Owners read the mower's state from a glowing ring on its top. Please design the piece that the light shines through.

It lies in a recess of the top cap, 118.3 mm across and 2 deep, whose floor has a hole 112 mm across. Inside it must sit a dark round lens, 108 mm across and 2 thick, which has no other support. Ring, lens and cap should end flush. The light comes from below, from a ring of LEDs 105 to 117 mm across, whose tops are 12.1 mm under the cap's top face. An antenna under the lens reaches to 6.7 mm under that face.

Hands may press on the lens with 50 N. Rain and sun reach the visible face. We need 40,000 a year.

The ring has two jobs: to pass light, and to hold the lens. Clear polycarbonate does both and is tough enough for hands; injection moulding forms it in one shot. It must be a UV-stabilised grade, since plain polycarbonate yellows and turns brittle in the sun.

The section is a step. The upper part is 118 mm across, 4.9 wide and 2 high. It rests on the cap's ledge and fills the gap round the lens. Below it a lip, 1.8 thick, drops through the cap's hole with 0.2 mm of play a side and reaches 4 mm under the lens. 50 N in the middle of the lens is shared round the whole lip, so the stress is negligible. Near the edge a thumb may load only 20 mm of the lip, with 2.5 N/mm. At a lever of 5 mm this bends the neck between lip and upper part, which is 1.7 mm wide, with 6 x 2.5 x 5 / 1.7² = 26 MPa. Polycarbonate yields at about 60 MPa, so the neck holds.

The lip ends 8.3 mm above the LEDs, which gives their light room to spread. Ring, lens and cap are bonded, so no clips show through the clear plastic. The mould parts at the step, and the plastic enters through the lip, where the lens hides the mark.

CAD program (CadQuery, mm):

```python
"""Light ring, about its own axis. z = 0 is the cap's ledge, 2 mm under the cap's top face; z points up."""

import cadquery as cq

LIGHT_D = 118
LENS_D = 108
LENS_T = 2

outer, inner = LIGHT_D / 2, LENS_D / 2

# Half of a turned shape: (radius, height)
section = [
    (inner - 4, -1.8),
    (outer - 3.2, -1.8),
    (outer - 3.2, 0),
    (outer, 0),
    (outer, LENS_T),
    (inner + 0.1, LENS_T),
    (inner + 0.1, 0),
    (inner - 4, 0),
]
ring = cq.Workplane("XZ").polyline(section).close().revolve(360, (0, 0, 0), (0, 1, 0))

result = ring
```
